A hub motor's one-sided axle lies on top of a fork's 6 mm thick steel foot. Design the piece that holds it down.

- Axle: 16 mm diameter, with a flat 6.5 mm below its axis that lies on the foot.
- The foot has four 6.6 mm holes, at ±10 mm along the axle and ±14 mm across it.
- From the middle of these holes, the fork's bend begins 21 mm towards the wheel. The axle ends 20 mm the other way, where its cable comes out.
- The wheel's middle is 84 mm from the holes' middle. It lifts the axle with 220 N laden and 2.2 kN in a hard bump.
- The motor twists the axle with up to 12 N m.
- The wheel must come off with hand tools.
- Four pieces a year, for indoor use.

The ground lifts the axle off the foot, so this piece works in earnest. Levering about the axle's end, a 2.2 kN bump pulls about 7.6 kN through the two screws nearer the wheel, 3.8 kN on each M6.

I mill a block of 6061-T6, 40 x 44 x 24 mm, with a 16 mm wide saddle. Above the axle 10.5 mm remain. Counting only the half nearer the wheel, 7600 x 28 / 4 over 368 mm³ is 145 MPa, below the alloy's 275. The saddle is 1 mm shallower than the axle stands, so the block never touches the foot, and all the screws' force presses the flat down. The flat then takes the motor's twist. But tightening alone also bends the block. An M6's usual 10 N m pulls about 8.3 kN on each screw, and four of them bring 33,300 x 28 / 4 over the whole block's 735 mm³, or 317 MPa, which is too much. So the screws are tightened to 5 N m with a torque wrench: about 4.2 kN each, more than the bump's 3.8, and 159 MPa.

The four M6 threads run right through the block. Screws come up from under the foot, so there are no nuts to hold while the wheel is fitted.

CAD program (CadQuery, mm):

```python
"""Axle clamp. z = 0 is the underside; the saddle presses the axle's flat on the fork's foot."""

import cadquery as cq

AXLE_D = 16
AXLE_FLAT = 6.5
CLAMP_L = 40
CLAMP_W = 44
CLAMP_H = 24
CLAMP_GAP = 1
CLAMP_HOLES = [(x * 10, y * 14) for x in (-1, 1) for y in (-1, 1)]

centre = AXLE_FLAT - CLAMP_GAP
saddle = (
    cq.Workplane("YZ")
    .moveTo(-AXLE_D / 2, 0)
    .lineTo(-AXLE_D / 2, centre)
    .threePointArc((0, centre + AXLE_D / 2), (AXLE_D / 2, centre))
    .lineTo(AXLE_D / 2, 0)
    .close()
    .extrude(CLAMP_L, both=True)
)
clamp = (
    cq.Workplane("XY")
    .box(CLAMP_L, CLAMP_W, CLAMP_H, centered=(True, True, False))
    .edges("|Z")
    .fillet(3)
    .cut(saddle)
    .faces(">Z")
    .workplane(origin=(0, 0, CLAMP_H))
    .pushPoints(CLAMP_HOLES)
    .hole(6)
)

result = clamp
```
